We need the bolt that ties a longboard truck together and carries its stiffness setting. Measure from the underside of its head.

The head bears on an aluminium pad 14 mm across, between walls 14.7 to 15.3 mm apart. The shank passes through a 9.6 mm bore, 20.5 mm long, with a 0.5 mm chamfer at the head. Beyond it come two rubber bushings with 9.8 mm bores and a washer with a 10 mm hole. A thin 3/8-24 nylon lock nut, 6.75 mm high, sits at 55 mm and can be wound down to 52.4 mm. The thread must pass through its nylon ring.

The rider has one socket, for the nut only, so the bolt has to stay still by itself. It sees up to 2,000 N of pull, and 30 N m of bending where it leaves the bore. Rain and road grit get to it. Quantity: 60,000 a year.

Bending settles the material. A 9.53 mm shank has a section modulus of 85 mm³, so 30 N m gives 353 MPa: too much for soft steel, comfortable for hardened 23MnB4. The blank is cold headed, its splines and thread are rolled, and it is then hardened and plated in black zinc.

Two things stop it from turning. Splines over the first 10 mm, 9.68 mm in mean diameter, bite into the 9.6 mm bore. The 14.3 mm hexagon head, 6 mm high, is also trapped between the walls. The 0.4 mm radius under the head eases the stress there and fits inside the bore's chamfer.

At 63.5 mm long, the shank ends 1.75 mm above the nut, so about two threads stand past the nylon. The thread covers the last 19 mm, from 44.5 mm, well below the nut's lowest setting. The bending falls on plain shank.

The model, in CadQuery:

```python
"""Kingpin."""

import cadquery as cq
from math import radians, sqrt, tan

INCH = 25.4
TIP_CHAMFER = 0.7
KINGPIN_D, KINGPIN_L, KINGPIN_AF = 3 / 8 * INCH, 2.5 * INCH, 9 / 16 * INCH
HEAD_H = 6
KINGPIN_BORE = 9.6
SPLINE_PRESS = 0.08
SPLINE_L = 10
HEAD_R = 0.4


def hexagon(across_flats, height):
    """A hexagon standing on z = 0, its corners on the x axis and chamfered at 30 degrees."""
    flat, point = across_flats / 2, across_flats / sqrt(3)
    bevel = (point - flat + 0.4) * tan(radians(30))
    envelope = (
        cq.Workplane("XZ")
        .polyline([(0, 0), (flat - 0.2, 0), (point + 0.2, bevel), (point + 0.2, height - bevel), (flat - 0.2, height), (0, height)])
        .close()
        .revolve(360, (0, 0, 0), (0, 1, 0))
    )
    return cq.Workplane("XY").polygon(6, 2 * point).extrude(height).intersect(envelope)


kingpin = (
    cq.Workplane("XY")
    .circle(KINGPIN_D / 2)
    .extrude(KINGPIN_L)
    .faces(">Z")
    .edges()
    .chamfer(TIP_CHAMFER)
)
spline = cq.Workplane("XY").circle((KINGPIN_BORE + SPLINE_PRESS) / 2).extrude(SPLINE_L)
head = hexagon(KINGPIN_AF, HEAD_H).translate((0, 0, -HEAD_H))

result = (
    kingpin.union(spline)
    .union(head)
    .edges(cq.selectors.BoxSelector((-5, -5, -1), (5, 5, 1), boundingbox=True))
    .fillet(HEAD_R)
)
```
